On the back of the wrist, a small chamber shares one air supply among the five digits of a therapy glove. Datum: middle of its front face; x forward to the fingers, y toward the little finger, z away from the hand, in mm.

- Four tubes, 6 x 4, leave forward at y = ±4.5 and ±13.5, z = 0.
- The thumb's tube leaves by a bonded ABS elbow with a 4.44 stem, square to the thumb side at x = -4.5, z = -2.
- The rear is closed for good by an ABS lid, 40 x 14 with R3 corners, which carries the hose.
- A 15 wide webbing band holds the chamber on a pad 26 long and 52 wide.
- Air from -60 to +120 kPa, cycling every few seconds; no leaks.
- Worn against sleeves and bedding: no sharp edges.
- 8,000 a year.

Lid and elbow are ABS, so the body is too: it can then be welded to one and bonded to the other. It is a box 40 x 14 mm and 21 mm long, open at the rear, with the four edges that run fore and aft rounded to R3. It fits the pad and gives the band a smooth wrap. The edge all round the front face has a radius of 1 mm, as a square one would miss the need for no sharp edges; this needs no slide.

Walls are 2 mm. The large faces span at most 19 mm in the short direction, so as a clamped strip at 120 kPa they see 0.5 x 0.12 x 19² / 2² = 5.4 MPa, low for ABS. The same wall gives a rim wide enough for a weld.

The four spigots point forward, along the mould's opening, so body, barbs and bores need no slides. Each is 6 mm long, with a 4.8 mm crest that stretches the tube by a fifth and rises only 0.2 mm, so it strips. Outside and inside have 0.6° of draft. The thumb's port lies across that direction and is drilled afterwards, 4.5 mm.

CAD program (build123d, mm):

```python
"""Manifold. The origin lies 11.5 mm behind the brief's datum, so the front face is at x = 11.5; the axes point as in the brief."""

import math
from build123d import *

AIR_BORE = 2.8
BARB_RISE = 0.2
SHORT = 17
MEDIUM = 22
LONG = 26
FINGERS = {"index": (MEDIUM, MEDIUM, 0), "middle": (LONG, MEDIUM, 0), "ring": (MEDIUM, MEDIUM, 3), "little": (SHORT, SHORT, 8)}  # only the number of fingers counts here: each gets one spigot
MANIFOLD_L = 23
MANIFOLD_W = 40
MANIFOLD_H = 14
MANIFOLD_R = 3
MANIFOLD_FRONT_R = 1  # all round the front face, which sleeves and bedding touch
MANIFOLD_WALL = 2
PORT_PITCH = 9
ELBOW_X = 7
ELBOW_Z = -2
ELBOW_STEM = 4.5
BRANCH_BARB = 4.4
BRANCH_BARB_L = 6
ALONG_X = Rot(0, 90, 0)


def tan(degrees):
    return math.tan(math.radians(degrees))


def turned(*outline):
    """A round body about z from its (radius, z) outline."""
    with BuildPart() as body:
        with BuildSketch(Plane.XZ):
            with BuildLine():
                Polyline(*outline, close=True)
            make_face()
        revolve(axis=Axis.Z)
    return body.part


def post(d, z0, z1, draft=0.5):
    """A round post, d across at z0, that grows toward z1 by its draft."""
    return turned((0, z0), (d / 2, z0), (d / 2 + abs(z1 - z0) * tan(draft), z1), (0, z1))


def barb(d, length, lead=0.3):
    """The (radius, z) outline of a spigot with one barb, low enough to strip from its mould."""
    r, crest = d / 2, length - min(3, length / 2)
    return [(r + BARB_RISE + 0.02, 0), (r, crest - 0.4), (r + BARB_RISE, crest), (r - lead, length)]


def spigot(d, length, lead=0.3):
    return turned((0, 0), *barb(d, length, lead), (0, length))


PORTS = [(k - 1.5) * PORT_PITCH for k in range(len(FINGERS))]


def oblong(rows):
    """A body along x through rounded rectangles: (x, width, height, radius)."""
    with BuildPart() as body:
        for x, width, height, radius in rows:
            with BuildSketch(Plane.YZ.offset(x)):
                RectangleRounded(width, height, radius)
        loft(ruled=True)
    return body.part


def chamber(x0, x1, inset):
    """The manifold's section, so far inside its skin, with its draft toward the front."""
    return oblong([(x, MANIFOLD_W - 2 * d, MANIFOLD_H - 2 * d, MANIFOLD_R - d * 0.8) for x in (x0, x1) for d in [inset + (x + MANIFOLD_L / 2) * tan(0.6)]])


def manifold_blank():
    rear, front = MANIFOLD_WALL - MANIFOLD_L / 2, MANIFOLD_L / 2
    with BuildPart() as body:
        add(chamber(rear, front, 0))
        fillet(body.faces().sort_by(Axis.X)[-1].edges(), MANIFOLD_FRONT_R)
        add(chamber(rear, front - MANIFOLD_WALL, MANIFOLD_WALL), mode=Mode.SUBTRACT)
        with Locations(*[Pos(front, y, 0) * ALONG_X for y in PORTS]):
            add(spigot(BRANCH_BARB, BRANCH_BARB_L))
            add(post(AIR_BORE - 0.4, BRANCH_BARB_L, -MANIFOLD_WALL, 0.6), mode=Mode.SUBTRACT)
    return body.part


with BuildPart() as body:
    add(manifold_blank())
    with Locations(Pos(ELBOW_X, -MANIFOLD_W / 2, ELBOW_Z) * Rot(90, 0, 0)):
        Cylinder(ELBOW_STEM / 2, 2 * MANIFOLD_WALL + 2, mode=Mode.SUBTRACT)

result = body.part
```
